We need the six-sided ornament for the chest of a toy robot. It fills a window in the front shell and is put in from inside, before the chest's circuit board is screwed down behind it.

Take the board's front face as the datum. The shell's inner face is about 6.2 mm ahead of it at the window's middle, and leans back about 17 degrees from the vertical toward the bottom. The shell is 2 mm thick there. The window is a regular hexagon, 9.4 mm across flats at the inner face, with two corners pointing sideways. It narrows outward by 1 degree a side.

The ornament should stand about 1 mm proud. A child's thumb must not push it in, nor a fingernail pull it out. Indoor use; 100,000 a year.

Nothing but shell and board needs to hold this piece. It is a hexagonal cup in grey ABS, injection moulded, with its open end toward the board.

The nose is 0.15 mm clear of the window on every side and has the same 1 degree of draft, so the gap stays even. Behind the shell the cup widens by 0.9 mm a side into a barrel, which can't pass the window. The barrel runs back to the board and rests on it, so a thumb's push goes into the board and a pull into the shell. It ends 0.08 mm short of the shell's inner face, which lets the board seat fully.

The front follows the chest's curve and stands 1 mm above the panel round it. Hollowing from behind leaves a front 1.8 mm thick, where a solid plug about 9 mm deep would sink.

The part in CadQuery (millimetres):

```python
"""Chest gem, drawn in its place in the robot: it faces -y, and z is up. The board's front face lies at y = -21.4, and the window's middle at x = 0, z = 178.8.
The panel round the window stands 0.7 above the chest's skin, from which the heights here are taken."""

import math
import cadquery as cq

TRUNK_WALL = 1.3
DRAFT = 1.0
SKIN_DRAFT = 2.0
CHEST = (
    (160, 26.5, 20, 2.5), (167, 31.3, 23.5, 2.3), (176, 38, 28, 2.15), (184, 39.8, 30.3, 2.2), (190, 41, 31.5, 2.3), (199, 46.5, 32.7, 2.4), (208, 47.5, 32.7, 2.8), (216, 47, 31.3, 3.1),
    (224, 45.5, 27.5, 3.3), (231, 43.5, 20.5, 3.4), (235.5, 42, 12, 3.4), (237, 40.5, 4, 3.4),
)
CHEST_GEM_Z, CHEST_GEM_R = 178.8, 5.4
CORNER_R = 0.5
FITTING_HEIGHT, FITTING_FLANGE = 1.7, 0.9
BOARD_T = 1.2
CHEST_BOARD_Y = -20.2


def running(steps):
    """The distance covered before each step and after the last."""
    out = [0]
    for step in steps:
        out.append(out[-1] + step)
    return out


def steady(rows, count=160):
    """Closely spaced rows on curves that pass through the given ones and never overshoot them."""
    steps = [math.hypot(b[0] - a[0], max(abs(v - u) for u, v in zip(a[1:4], b[1:4]))) for a, b in zip(rows, rows[1:])]
    rates = [[(v - u) / h for u, v in zip(a, b)] for a, b, h in zip(rows, rows[1:], steps)]
    slopes = [rates[0], *([2 * p * q / (p + q) if p * q > 0 else 0 for p, q in zip(a, b)] for a, b in zip(rates, rates[1:])), rates[-1]]
    run, out = running(steps), []
    for i in range(count + 1):
        s = run[-1] * i / count
        k = min(sum(r <= s for r in run), len(steps)) - 1
        t, h = (s - run[k]) / steps[k], steps[k]
        out.append([(1 + 2 * t) * (1 - t) ** 2 * a + t * (1 - t) ** 2 * h * p + t * t * (3 - 2 * t) * b + t * t * (t - 1) * h * q for a, b, p, q in zip(rows[k], rows[k + 1], slopes[k], slopes[k + 1])])
    return out


def between(table, at):
    """The row of a table at a value of its first column; the end rows hold beyond its ends."""
    k = min(max(sum(row[0] <= at for row in table), 1), len(table) - 1)
    a, b = table[k - 1], table[k]
    t = min(max((at - a[0]) / (b[0] - a[0]), 0), 1)
    return [u + t * (v - u) for u, v in zip(a, b)]


def inset_rows(rows, inset):
    """The rows of the surface that lies inset below the given one (above it, if negative)."""
    fine, out = steady(rows), []
    first, last = fine[0][0], fine[-1][0]
    pick = min if inset > 0 else max
    for row in fine:
        at = first + inset + (row[0] - first) * (1 - 2 * inset / (last - first))
        ball = [(between(fine, at + inset * math.sin(k * math.pi / 20)), inset * math.cos(k * math.pi / 20)) for k in range(-9, 10)]
        low, high, top = (way * pick(way * r[i] - off for r, off in ball) for i, way in ((1, -1), (2, 1), (3, 1)))
        rest = between(fine, at)[4:]
        if min(rest[2] - low, high - rest[2], top - rest[3]) > 1:
            out.append([at, low, high, top, *rest])
    return out


def arch(row, slope, skirt, count=16):
    """Points across one row, from one side of the seam over the top to the other, and a skirt beyond the seam."""
    _, low, high, top, n_low, n_high, apex, seam = row
    sides = []
    for edge, n in ((low, n_low), (high, n_high)):
        reach, rise = edge - apex, top - seam
        lean = math.copysign(min(slope * rise, 0.5 * abs(reach)), reach)
        quarter = [(abs(math.cos(k * math.pi / 120)) ** (2 / n), math.sin(k * math.pi / 120) ** (2 / n)) for k in range(61)]
        sides.append([(edge + lean * skirt / rise, seam - skirt), *((apex + (reach - lean * r) * c, seam + rise * r) for c, r in quarter)])
    line = sides[0] + sides[1][-2::-1]
    table = [(s, *p) for s, p in zip(running(map(math.dist, line, line[1:])), line)]
    ways = [[(q - p) / skirt * table[-1][0] / count for p, q in zip(a, b)] for a, b in (line[:2], line[-2:])]
    return [between(table, table[-1][0] * k / count)[1:] for k in range(count + 1)], ways


def centred(rows):
    """Full rows from those of a symmetric body (place, half width, top, fullness)."""
    return tuple((at, -half, half, top, n, n, 0, 0) for at, half, top, n in rows)


def chest_skin(inset, step=3.2):
    """The front half of the chest, lofted through rows (place along, low edge, high edge, top, fullness low and high, apex, seam).
    It has draft for the pull, and runs on past its seam, where the piece is trimmed."""
    fine = inset_rows(centred(CHEST), inset)
    run = running(math.hypot(b[0] - a[0], max(abs(v - u) for u, v in zip(a[1:4], b[1:4]))) for a, b in zip(fine, fine[1:]))
    table, count = [(s, *row) for s, row in zip(run, fine)], max(round(run[-1] / step), 12)
    even = [between(table, run[-1] * k / count)[1:] for k in range(count + 1)]
    draft, wires = math.tan(math.radians(SKIN_DRAFT)), []
    for k, row in enumerate(even):
        a, b = even[max(k - 1, 0)], even[min(k + 1, count)]
        steep = min(math.hypot(1, max(abs(b[1] - a[1]), abs(b[2] - a[2])) / (b[0] - a[0])), 2.5)
        points, ways = arch(row, draft * steep, 1.5 + 0.3 * inset)
        tilt = draft / 2 * (1 - 2 * k / count)
        points = [cq.Vector(u, -h, row[0] + tilt * h) for u, h in points]
        tangents = [cq.Vector(u, -h, tilt * h) for u, h in ways]
        curve = cq.Edge.makeSpline(points, tangents=tangents, parameters=list(range(len(points))), scale=False)
        wires.append(cq.Wire.assembleEdges([curve, cq.Edge.makeLine(points[-1], points[0])]))
    return cq.Workplane(obj=cq.Solid.makeLoft(wires))


def hexagon(y, r):
    """A hexagon round the window's middle, with a corner on +x."""
    return cq.Workplane("XZ", origin=(0, y, CHEST_GEM_Z)).polygon(6, 2 * r)


def make_chest_gem():
    """A cap that goes through the chest from inside; its barrel rests on the chest board."""
    board = CHEST_BOARD_Y - BOARD_T
    flat = math.cos(math.radians(30))
    core = CHEST_GEM_R - CORNER_R / flat  # the corners' arcs are centred on this hexagon

    cap = hexagon(-23, core).offset2D(CORNER_R - 0.05).extrude(15, taper=DRAFT)
    cap = cap.intersect(chest_skin(-FITTING_HEIGHT))

    flange = hexagon(board, core).offset2D(CORNER_R + FITTING_FLANGE).extrude(board + 38, taper=DRAFT)
    flange = flange.intersect(chest_skin(TRUNK_WALL + 0.08))

    hollow = hexagon(board + 1, CHEST_GEM_R - 1.2 / flat).extrude(board + 39, taper=DRAFT)
    hollow = hollow.intersect(chest_skin(0.1))

    return cap.union(flange).cut(hollow)


result = make_chest_gem()
```
